Two of these hold apart the plates of a gauge movement, in which small shafts turn between the plates.

- Both plates are brass, 1.5 mm thick, with 3.1 mm holes in line. Their inner faces must stay 10 mm apart and parallel.
- The shafts measure 9.8 mm between shoulders, so they have 0.2 mm to move endways.
- One of the two also anchors a bronze hairspring. The spring's outer end passes 8 mm from the pinion's axis, and the hole lies 10.5 mm from that axis. The spring is 2 mm wide, with its middle 3 mm from the rear plate.
- In front of the front plate, 2.5 mm are free before the dial.
- Loads are under 1 N, at -60 to +60 °C. The plates are never taken apart.
- 20,000 a year are needed, all alike.

What matters here is the 10 mm between the shoulders. Posts 0.2 mm short would leave the shafts no end play, so both shoulders are turned on an automatic lathe.

The body is 5 mm thick. That puts its surface 10.5 - 2.5 = 8 mm from the pinion's axis, just where the hairspring passes, so the spring is soldered straight onto it without being bent aside. It also leaves a shoulder almost 1 mm wide round each 3.1 mm hole, which holds the plates square.

At both ends a 3 mm shank goes through the plate and is staked to a head 4 mm wide and 0.5 mm high. Nothing has to come apart again, so this replaces four screws, and the front head fits easily in the 2.5 mm before the dial.

Brass C260 is ductile enough to stake and takes solder. The part is the same from either end, so it cannot be fitted the wrong way round.

CAD program (FreeCAD, mm):

```python
"""Post."""

import FreeCAD as App
import Part
from FreeCAD import Vector

PLATE_T = 1.5
POST_L = 10
POST_D = 5
POST = [(4, 0.5), (3, PLATE_T), (POST_D, POST_L), (3, PLATE_T), (4, 0.5)]


def height(steps):
    return sum(length for _, length in steps)


cylinders = [
    Part.makeCylinder(d / 2, length, Vector(0, 0, height(POST[:n])))
    for n, (d, length) in enumerate(POST)
]
body = cylinders[0].multiFuse(cylinders[1:]).removeSplitter()

result = body
Part.show(result)
```
